- Job: roof of a small indoor quadcopter. Carries the sliding battery and covers the nose camera.
- Datum: tray rim, midway between the rotors; y to the tail, z up.
- Tray rim: 40 wide, 36 at the nose, y −38 to 36.5. Six 1.7 × 10 screws from below at x ±7.5, y −15.5, 22.5, 31.3. Those at y −15.5 and 22.5 clamp spacers, tops z −0.4.
- Battery: 29.4 wide, underside z 7.4, front y −17.4. Runners 1.2 × 0.8 at x ±11; side grooves z 8.5 to 10.2; 18 × 8 snout at z 13.4; latch notch 0.8 deep at y 32.4. Must resist a 5 N pull.
- Upright boards, 26.2 wide: y −30.5, top z 18.8; y −26.3, top z 17.3.
- Lens axis z 12.5; trim ring 13.2 × 1.
- Bricks: eight 4.8 studs, 8 pitch, from y −29.7 on z 24.8; five 4.8 pin holes a side, y −17.7 to 14.3, z 3.7.
- Add-ons 20 g. Moulds: four slides at most.
- 20,000 a year.

Side holes, lens, battery window and studs face five ways. I mould the shell in ABS, with the studs in the main draw and four slides for both flanks, the hood and the window. Deck and head are one piece, so no joint lies between the battery's deck and its window.

Walls are 1.1 mm. Sleeves 6.1 mm deep carry the pin holes. Behind the pockets between them the wall steps inward, so that it stays about 1.1 mm thick.

The battery's runners ride in channels that flare at the tail. Two lips enter its side grooves; each is formed through an opening in the deck, which saves a slide. The window is 0.2 mm larger than the snout all round and has a lead-in.

The latch is a tongue cut from the deck, 7.6 wide, 14 long and 1.6 thick, at about 7 N/mm. Its 0.7 mm tooth has a 49° release face. The lips let the battery rise 0.1 mm, so the tongue bends 0.6 mm: 7 × 0.6 × tan 49° = 4.8 N without friction, just short of the 5 N pull. Even a low friction of 0.1 (6°) brings it to 7 × 0.6 × tan 55° = 6.0 N, so the battery stays in.

Ribs under the head's roof come down over the boards' edges, so the shell lifts off without wires.

The part in CadQuery (millimetres):

```python
"""Top shell. Deck and camera head in one moulding.

Here z = 0 is the ground under the aircraft's feet, 29.2 below the brief's datum, the tray rim (SEAM_Z).
"""

import cadquery as cq

DRAFT = 1.0
UP = (True, True, False)
SIDES = (1, -1)
PITCH = 8.0
STUD_D, STUD_H, STUD_BORE = 4.8, 1.8, 2.6
PIN_HOLE, PIN_SINK_D, PIN_SINK = 4.8, 6.2, 0.8
BEAM_H = 7.8
FOOT_H = 10.4
TROUGH_H = 3.2
BEAM_Z = FOOT_H + TROUGH_H
LUG_Z = BEAM_Z + BEAM_H
SEAM_Z = LUG_Z + BEAM_H
WALL = 1.1
CORNER_R = 0.5  # inside corners of the shell
NOSE_Y, TAIL_Y, BASE_HALF, NOSE_HALF, SHOULDER_Y = -38.0, 36.5, 20.0, 18.0, -23.0
DECK_Z, ROOF_Z, HEAD_HALF, HEAD_BACK = 36.6, 54.0, 14.9, -17.5
STUD_Y = -29.7
SIDE_HOLE_Y = [STUD_Y + (1.5 + k) * PITCH for k in range(5)]
SIDE_HOLE_Z, SIDE_TUBE_X = 32.9, 13.9
LENS_Z = 41.7
LENS_RING_D = 13.2
LENS_SEAT_Y = NOSE_Y + 0.9
LENS_HOLE = 9.4  # behind the ring
HOOD_W, HOOD_H, HOOD_L = 23.0, 20.8, 2.6
GUIDE_X, GUIDE_Y, GUIDE_LIP_Y = 14.9, 24.3, 30.0
SIDE_RING_D, SIDE_POCKET_H, SEAM_W = 7.3, 5.4, 0.4
FLIGHT_Z = 26.8
FLIGHT_T = 1.0
BOARD_SCREWS = [(s * 7.5, y) for y in (-15.5, 22.5) for s in SIDES]
TAIL_SCREWS = [(s * 7.5, 31.3) for s in SIDES]
SPACER_L = 3.0
SPACER_Z = FLIGHT_Z + (FLIGHT_T - SPACER_L) / 2
VIDEO_Y = -30.1
VIDEO_T = 0.8
VIDEO_TOP = 48.0
CONTACT_Y = -25.8
CONTACT_T = 1.0
CONTACT_TOP = 46.5
SLOT_HALF = 13.1
SLOT_Z = 39.0
PACK_FRONT = -17.4
PACK_SEAM = 42.6
GROOVE_Z = 37.7
GROOVE_H = 1.7
LATCH_Y, LATCH_H, LATCH_W, LATCH_L, LATCH_T = 32.2, 0.7, 7.6, 14.0, 1.6
RUNNER_X, RUNNER_W, RUNNER_H, RUNNER_PLAY = 11.0, 1.2, 0.8, 0.15
SNOUT_W = 18.0
SNOUT_H = 8.0
SNOUT_PLAY = 0.2
LEAD_IN = 0.7


def turned(*profile):
    """A solid of revolution about z from (radius, z) corners."""
    return cq.Workplane("XZ").polyline(profile).close().revolve(360, (0, 0, 0), (0, 1, 0))


def placed(solid, places):
    """Copies of a solid at the given points."""
    return cq.Workplane().pushPoints(places).eachpoint(lambda loc: solid.val().moved(loc))


def tapered(outline, z0, z1, draft=DRAFT):
    """An outline raised or sunk from z0 to z1, narrowing by the draft."""
    solid = outline.extrude(abs(z1 - z0), taper=draft)
    return (solid if z1 > z0 else solid.mirror("XY")).translate((0, 0, z0))


def oblong(w, l, at=(0, 0)):
    return cq.Workplane().center(*at).rect(w, l)


def figure(corners):
    return cq.Workplane().polyline(corners).close()


def both_sides(half):
    """A symmetric outline's corners from those of its +x half."""
    return [*half, *((-x, y) for x, y in reversed(half))]


def stud():
    """Hollow toy-brick stud on z = 0, rooted in the roof below it."""
    r = STUD_D / 2
    return turned((0, -0.9), (r, -0.9), (r, STUD_H - 0.15), (r - 0.15, STUD_H), (STUD_BORE / 2, STUD_H), (STUD_BORE / 2, 0), (0, 0))


def stud_places(rows):
    return [((k - 1.5) * PITCH, STUD_Y + row * PITCH, ROOF_Z) for row in rows for k in range(4)]


def base_outline(inset=0.0):
    corners = both_sides([(NOSE_HALF, NOSE_Y), (BASE_HALF, SHOULDER_Y), (BASE_HALF, TAIL_Y)])
    wire = cq.Wire.makePolygon([cq.Vector(x, y, 0) for x, y in corners], close=True)
    for y, r in ((NOSE_Y, 4.5), (SHOULDER_Y, 20), (TAIL_Y, 3)):
        wire = wire.fillet2D(r, [v for v in wire.Vertices() if abs(v.Y - y) < 0.01])
    outline = cq.Workplane(obj=wire).toPending()
    return outline.offset2D(-inset) if inset else outline


def head_block(inset):
    length = HEAD_BACK - NOSE_Y
    head = (
        tapered(oblong(2 * (HEAD_HALF - inset), length - 2 * inset, at=(0, NOSE_Y + length / 2)), SEAM_Z, ROOF_Z - inset)
        .faces(">Z").edges("<Y").fillet(3.0 - inset)
    )
    if not inset:
        return (
            head.faces("<X or >X").edges()
            .filter(lambda e: e.Center().z > SEAM_Z + 1 and e.Center().y < HEAD_BACK - 2)
            .fillet(1.2)
        )
    return head.faces("<X or >X or >Y").edges().filter(lambda e: e.Center().z > SEAM_Z + 1).fillet(CORNER_R)


def hood():
    outside = [
        cq.Sketch().rect(HOOD_W + grow, HOOD_H + grow / 2).vertices().fillet(4.5 + grow / 2).moved(cq.Location((0, LENS_Z, -y)))
        for y, grow in ((NOSE_Y + 1.5, 3.2), (NOSE_Y + 0.3, 3.0), (NOSE_Y - 0.6, 0.8), (NOSE_Y - HOOD_L, 0))
    ]
    inside = [
        cq.Sketch().rect(HOOD_W - shrink, HOOD_H - shrink).vertices().fillet(4.5 - shrink / 2).moved(cq.Location((0, LENS_Z, -y)))
        for y, shrink in ((NOSE_Y + 0.6, 4.8), (NOSE_Y - HOOD_L, 2.2))
    ]
    shade = cq.Workplane("XZ").placeSketch(*outside).loft(ruled=True)
    shade = shade.cut(cq.Workplane("XZ").placeSketch(*inside).loft())
    # the cheeks are scooped back, and the brow stands out furthest
    return shade.cut(cq.Workplane("YZ", origin=(0, NOSE_Y - 1.4 - 45, LENS_Z - 1.5)).circle(45).extrude(20, both=True))


def snout_window():
    # the head's window for the battery's snout, with a lead-in all round
    sections = [
        cq.Sketch().rect(SNOUT_W + 2 * (SNOUT_PLAY + grow), SNOUT_H + 2 * (SNOUT_PLAY + grow)).moved(cq.Location((0, PACK_SEAM, -y)))
        for y, grow in ((HEAD_BACK - 1.6, 0), (HEAD_BACK - 0.2 - LEAD_IN, 0), (HEAD_BACK - 0.1, LEAD_IN + 0.1))
    ]
    return cq.Workplane("XZ").placeSketch(*sections).loft(ruled=True)


def guide_lip(s):
    # lip of a battery guide, with a lead-in below and at the side
    front, rear, low, high = GUIDE_LIP_Y - 2.5, GUIDE_LIP_Y + 2.5, GROOVE_Z + 0.1, GROOVE_Z + GROOVE_H - 0.2
    return (
        cq.Workplane("YZ", origin=(s * GUIDE_X, 0, 0))
        .polyline([(front, low), (rear - 1.5, low), (rear, low + 0.5), (rear, high), (front, high)]).close()
        .extrude(-s * 1.2)
        .intersect(tapered(figure([(s * (GUIDE_X - x), y) for x, y in ((0, front), (1.2, front), (1.2, rear - 1.5), (0.5, rear), (0, rear))]), low, high, 0))
    )


ceiling, channel, latch_root = DECK_Z - WALL, RUNNER_W / 2 + RUNNER_PLAY, LATCH_Y + 1.5 - LATCH_L
board_slots = ((VIDEO_Y - VIDEO_T - 0.1, VIDEO_Y + 0.1, VIDEO_TOP), (CONTACT_Y - CONTACT_T - 0.1, CONTACT_Y + 0.1, CONTACT_TOP))
deck = tapered(base_outline(), SEAM_Z, DECK_Z).faces(">Z").edges().fillet(0.5)

# sleeves of the side holes
sleeve_profile = (
    cq.Sketch()
    .push([(y, SIDE_HOLE_Z) for y in SIDE_HOLE_Y]).circle(3.38).reset()
    .push([(y, SIDE_HOLE_Z + 1.5) for y in SIDE_HOLE_Y]).trapezoid(6.8, 3, 89, angle=180).reset()
    .clean()
)
sleeves = (
    cq.Workplane("YZ").placeSketch(sleeve_profile).extrude(BASE_HALF, both=True)
    .cut(tapered(oblong(2 * SIDE_TUBE_X + 0.24, 80), SEAM_Z, DECK_Z))
)

room = tapered(base_outline(WALL), SEAM_Z, ceiling).faces(">Z").edges().fillet(CORNER_R)
# the nose's wall runs straight on up into the head
room = room.union(tapered(oblong(2 * (HEAD_HALF - WALL), 6, at=(0, NOSE_Y + WALL + 3)), SEAM_Z, ceiling))
room = room.union(head_block(WALL)).cut(sleeves)
# screw bosses
room = room.cut(placed(turned((0, SEAM_Z), (1.9, SEAM_Z), (2.0, DECK_Z), (0, DECK_Z)), BOARD_SCREWS + TAIL_SCREWS))
# thicker wall behind the lens seat
room = room.cut(tapered(oblong(16, 2, at=(0, LENS_SEAT_Y + 0.1)), ROOF_Z, LENS_Z - 8, 0.5))
for s in SIDES:
    # rails that come down over the video and contact boards, and stops above their top edges
    for front, rear, top in board_slots:
        for y in (front - 0.5, rear + 0.5):
            room = room.cut(tapered(oblong(4, 1.0, at=(s * (SLOT_HALF + 0.8), y)), ROOF_Z, SLOT_Z, 0.5))
        room = room.cut(tapered(oblong(3, rear - front + 1, at=(s * (SLOT_HALF + 0.8), (front + rear) / 2)), ROOF_Z, top + 0.2, 0.5))
    # backing of the runner's channel and of the pockets between the side holes
    room = room.cut(tapered(oblong(2 * (channel + 1), TAIL_Y - HEAD_BACK, at=(s * RUNNER_X, (TAIL_Y + HEAD_BACK) / 2)), ceiling, ceiling - RUNNER_H))
    room = room.cut(tapered(oblong(4, 4 * PITCH, at=(s * BASE_HALF, SIDE_HOLE_Y[2])), DECK_Z, SEAM_Z))
# lead-ins of the rails
for front, rear, _ in board_slots:
    room = room.union(
        cq.Workplane("YZ")
        .polyline([(front - 0.45, SLOT_Z), (rear + 0.45, SLOT_Z), (rear, SLOT_Z + 1.5), (front, SLOT_Z + 1.5)]).close()
        .extrude(SLOT_HALF + 0.5, both=True)
    )
# the latch tongue is thicker than the deck
room = room.cut(tapered(oblong(LATCH_W + 1, LATCH_L + 4.5, at=(0, latch_root + LATCH_L / 2 - 1.75)), ceiling, DECK_Z - LATCH_T, 10))

shell = deck.union(head_block(0)).union(hood()).cut(room)
shell = shell.union(placed(turned((0, SPACER_Z + SPACER_L), (1.88, SPACER_Z + SPACER_L), (1.9, SEAM_Z), (0, SEAM_Z)), BOARD_SCREWS))
shell = shell.cut(placed(turned((0, -8), (0.73, -8), (0.65, 0), (0, 0)), [(x, y, ceiling) for x, y in BOARD_SCREWS + TAIL_SCREWS]))
shell = shell.union(placed(stud(), stud_places(range(2))))
for s in SIDES:
    pin_hole = turned(
        (0, 0), (PIN_SINK_D / 2, 0), (PIN_SINK_D / 2, PIN_SINK), (PIN_HOLE / 2 + 0.06, PIN_SINK),
        (PIN_HOLE / 2, BASE_HALF - SIDE_TUBE_X), (0, BASE_HALF - SIDE_TUBE_X),
    ).rotate((0, 0, 0), (0, 1, 0), -s * 90)
    shell = shell.cut(placed(pin_hole, [(s * BASE_HALF, y, SIDE_HOLE_Z) for y in SIDE_HOLE_Y]))
    # battery guide with its lip, formed through a window in the deck
    guide = (
        cq.Workplane("YZ", origin=(s * GUIDE_X, 0, 0))
        .polyline([(GUIDE_Y, DECK_Z - 0.3), (TAIL_Y - 0.8, DECK_Z - 0.3), (TAIL_Y - 1, DECK_Z + 3.5), (GUIDE_Y + 2.4, DECK_Z + 3.5)]).close()
        .extrude(s * 2)
        .edges("|X and >Z").fillet(2)
    )
    shell = shell.union(guide).union(guide_lip(s))
    shell = shell.cut(cq.Workplane(origin=(s * (GUIDE_X - 0.6), GUIDE_LIP_Y, GROOVE_Z - 3)).box(1.2, 5, 3, centered=UP))
    # channel for the battery's runner, flared at the tail
    runner = figure(both_sides([(channel, PACK_FRONT + 0.8), (channel, TAIL_Y - 2), (channel + LEAD_IN, TAIL_Y)]))
    shell = shell.cut(tapered(runner, DECK_Z, DECK_Z - RUNNER_H - 0.1, 0).translate((s * RUNNER_X, 0, 0)))
    # waisted pockets that leave a thin ring round each side hole
    pockets = cq.Sketch().rect(4 * PITCH, SIDE_POCKET_H).rarray(PITCH, 1, 5, 1).circle(SIDE_RING_D / 2, mode="s").reset()
    shell = shell.cut(
        cq.Workplane("YZ", origin=(s * BASE_HALF, SIDE_HOLE_Y[2], SIDE_HOLE_Z)).placeSketch(pockets).extrude(-s * PIN_SINK)
    )
    # panel seams: behind the side holes, stepped at the tail, and across the deck's shoulder
    shell = shell.cut(cq.Workplane(origin=(s * BASE_HALF, SIDE_HOLE_Y[-1] + 3.7, SEAM_Z)).box(0.7, 0.5, DECK_Z - SEAM_Z, centered=UP))
    shell = shell.cut(cq.Workplane(origin=(s * BASE_HALF, GUIDE_Y + 5.5, DECK_Z - 1.5)).box(0.7, 10, SEAM_W))
    shell = shell.cut(cq.Workplane(origin=(s * BASE_HALF, GUIDE_Y + 0.5 + SEAM_W / 2, DECK_Z - 1.5)).box(0.7, SEAM_W, 1.5, centered=UP))
    shell = shell.cut(cq.Workplane(origin=(s * BASE_HALF, SIDE_HOLE_Y[1], DECK_Z - 0.2)).box(2 * (BASE_HALF - GUIDE_X), SEAM_W, 0.2, centered=UP))
# seat of the lens ring, and the hole through which the lens looks; it also clears the gate's mark on the ring's back
lens_seat = cq.Workplane("XZ", origin=(0, LENS_SEAT_Y, LENS_Z))
shell = shell.cut(lens_seat.circle(LENS_RING_D / 2 + 0.05).extrude(2))
lens_hole = cq.Workplane("XZ", origin=(0, LENS_SEAT_Y, LENS_Z))
shell = shell.cut(lens_hole.circle(LENS_HOLE / 2).extrude(1.5, both=True))
shell = shell.cut(snout_window())
# latch tongue under the battery: about 7 N/mm, so that the pack stays in up to a pull of 6 to 8 N
tongue = cq.Workplane(origin=(0, latch_root, DECK_Z - LATCH_T)).box(LATCH_W, LATCH_L, LATCH_T, centered=(True, False, False))
shell = shell.cut(
    cq.Workplane(origin=(0, latch_root, DECK_Z - LATCH_T))
    .box(LATCH_W + 2, LATCH_L + 1, LATCH_T, centered=(True, False, False))
    .cut(tongue)
)
# its tooth leads the battery in at 30 degrees and lets it go at 50
shell = shell.union(
    cq.Workplane("YZ")
    .polyline([(LATCH_Y - 0.8, DECK_Z), (LATCH_Y + 1.3, DECK_Z), (LATCH_Y + 0.1, DECK_Z + LATCH_H), (LATCH_Y - 0.2, DECK_Z + LATCH_H)]).close()
    .extrude(2.5, both=True)
)

result = shell
```
